This pin joins the two halves of a pom-pom maker. The user pulls them apart to free each pom-pom. Distances run along the pin from its fixed end.

- An ABS boss encloses it from 0 to 9.5 mm and must hold it for good.
- The second boss starts at 12.5 mm. Its socket is 2.6 mm in diameter with a floor at 22 mm, on which the pin must stop.
- Two sprung jaws in that socket have beads 2.16 mm apart, centred at 13.5 mm, each with a 0.5 mm land. Sliding may spread each jaw by 0.2 mm at most. At home they must click and keep under 0.1 mm of spread each.
- Thread is knotted round the bare length, so it may be 3 mm thick at most.
- Loads: 20 N pull, 30 N push, and 10 N sideways at the free tip with the halves apart.
- It is stored damp beside white wool and must not stain it.
- Quantity: 200,000 a year.

The sideways load decides the material. With the halves apart, 10 N acts 12.5 mm from the boss, giving 125 N mm. In a 2.5 mm round that is 81 MPa, which stainless steel 304 carries easily, and it resists rust in the damp. The same diameter spreads each jaw by 0.17 mm and stays under the 3 mm limit.

The pin is 22 mm long, so its tip lands on the socket floor. A groove 2.3 mm in diameter, centred at 13.5 mm, takes the beads and leaves 0.07 mm of spread per jaw. Its sloped sides let the beads ride out again.

The fixed end has a second groove, 2.1 mm in diameter and 1.1 mm wide, which fills with ABS as the boss is moulded round it. Its 1.4 mm² shoulder sees 14 MPa at 20 N.

Both ends are rounded to 0.6 mm, which helps the free tip find the socket. The pin is cut from stock wire and the grooves are rolled, so nothing is turned. Tumbling and passivating finish it.

CAD program (FreeCAD, mm):

```python
"""Pin."""

import math

import FreeCAD as App
import Part
from FreeCAD import Vector

THICKNESS = 30
PIN_D = 2.5
PIN_L = 22
PIN_END_R = 0.6
KEY_D, KEY_Z, KEY_L = 2.1, 2, 1.1  # rolled groove that keys it in the moulding
CLICK_D, CLICK_L, CLICK_RAMP = 2.3, 0.8, 0.4  # rolled groove in which the jaws rest
PIN_Z = (THICKNESS - PIN_L) / 2
JAW_Z = 12.5
CLICK_Z = THICKNESS - JAW_Z - PIN_Z  # along the pin

r = PIN_D / 2
floor, rim = CLICK_L / 2, CLICK_L / 2 + CLICK_RAMP

flat = r - PIN_END_R  # radius of the flat ends
d = PIN_END_R * math.sqrt(0.5)

bottom_arc = Part.Arc(
    Vector(flat, 0, 0),
    Vector(flat + d, 0, PIN_END_R - d),
    Vector(r, 0, PIN_END_R),
).toShape()
side = Part.makePolygon([
    Vector(r, 0, PIN_END_R),
    Vector(r, 0, KEY_Z),
    Vector(KEY_D / 2, 0, KEY_Z),
    Vector(KEY_D / 2, 0, KEY_Z + KEY_L),
    Vector(r, 0, KEY_Z + KEY_L),
    Vector(r, 0, CLICK_Z - rim),
    Vector(CLICK_D / 2, 0, CLICK_Z - floor),
    Vector(CLICK_D / 2, 0, CLICK_Z + floor),
    Vector(r, 0, CLICK_Z + rim),
    Vector(r, 0, PIN_L - PIN_END_R),
])
top_arc = Part.Arc(
    Vector(r, 0, PIN_L - PIN_END_R),
    Vector(flat + d, 0, PIN_L - PIN_END_R + d),
    Vector(flat, 0, PIN_L),
).toShape()
core = Part.makePolygon([
    Vector(flat, 0, PIN_L),
    Vector(0, 0, PIN_L),
    Vector(0, 0, 0),
    Vector(flat, 0, 0),
])

profile = Part.Face(Part.Wire([bottom_arc] + side.Edges + [top_arc] + core.Edges))
result = profile.revolve(Vector(0, 0, 0), Vector(0, 0, 1), 360)
Part.show(result)
```
